- One of two level lugs that hold the upright pin of a boom cylinder's swivel link.
- From the pin's axis: the boom's mounting plate is 264.5 mm behind. The link is 110 mm across and 150 mm high, with 5 mm bush flanges and 0.2 mm play at each end.
- The pin is 50 mm thick, with a 100 mm head on the upper lug, held by two M10 screws, 38 mm to the left and right of the axis.
- A 38 mm web joins both lugs behind the link, and ribs stand under the lower one. These take the thrust along the pin.
- In the lug's plane: 330 kN straight back with the boom raised, or 310 kN up to 43° to either side with it swung right out and raised by 34°.
- Wet rock dust; 160 a year.

Two load cases size this lug. Straight back, 330 kN on a 50 mm pin in 31.75 mm plate bears with 208 MPa, which S355 carries.

Sideways, 310 kN at 43° has a cross pull of 211 kN on a 264.5 mm lever. The base is therefore 250 mm wide: bending gives 169 MPa and the direct load 29, together about 198, against a yield of 345 for S355 of this thickness. From there the sides taper to an eye of 75 mm radius, which leaves 50 mm of plate round the bore and a full seat for the pin's head.

The outline is plasma-cut, and upper and lower lugs are the same piece. The eye is bored only after both are welded to the plate and web, in one pass, because a 50 mm pin through two lugs 160 mm apart shows every bit of weld distortion.

The model, in CadQuery:

```python
"""Ram lug."""

import math
import cadquery as cq

T13 = 12.7
T25 = 25.4
T32 = 31.75
T38 = 38.1


def box_tube(w, h, wall):
    return {"type": "box", "w": w, "h": h, "wall": wall, "r": 1.5 * wall}


def polar(r, angle, centre=(0, 0)):
    return centre[0] + r * math.cos(math.radians(angle)), centre[1] + r * math.sin(math.radians(angle))


MID_PIN = {"d": 50, "screw": 10, "screws": [(0, -38), (0, 38)]}  # flanged pivot pin and its keeper screws
ARM_TUBE = box_tube(152.4, 228.6, T13)
ARM_PLAY = 1
ARM_HALF_W = ARM_TUBE["w"] / 2 + ARM_PLAY
NOSE_Y = ARM_HALF_W + T25
PLATE_Y = NOSE_Y - T38
RAM_Y = -200


def lug(radius, reach, half, t):
    """An eye round the origin, on a base that lies reach behind it."""
    tip = polar(radius, math.degrees(math.atan2(half, -reach) - math.acos(radius / math.hypot(reach, half))))
    return (
        cq.Workplane("XY")
        .moveTo(*tip)
        .lineTo(-reach, half)
        .lineTo(-reach, -half)
        .lineTo(tip[0], -tip[1])
        .threePointArc((radius, 0), tip)
        .close()
        .extrude(t)
    )


def pin_lug(pin, radius, reach, half, t):
    return (
        lug(radius, reach, half, t)
        .faces(">Z")
        .workplane(origin=(0, 0, t))
        .hole(pin["d"])
        .pushPoints(pin["screws"])
        .hole(pin["screw"])
    )


def make_ram_lug():
    return pin_lug(MID_PIN, 75, PLATE_Y - RAM_Y, 125, T32)


result = make_ram_lug()
```
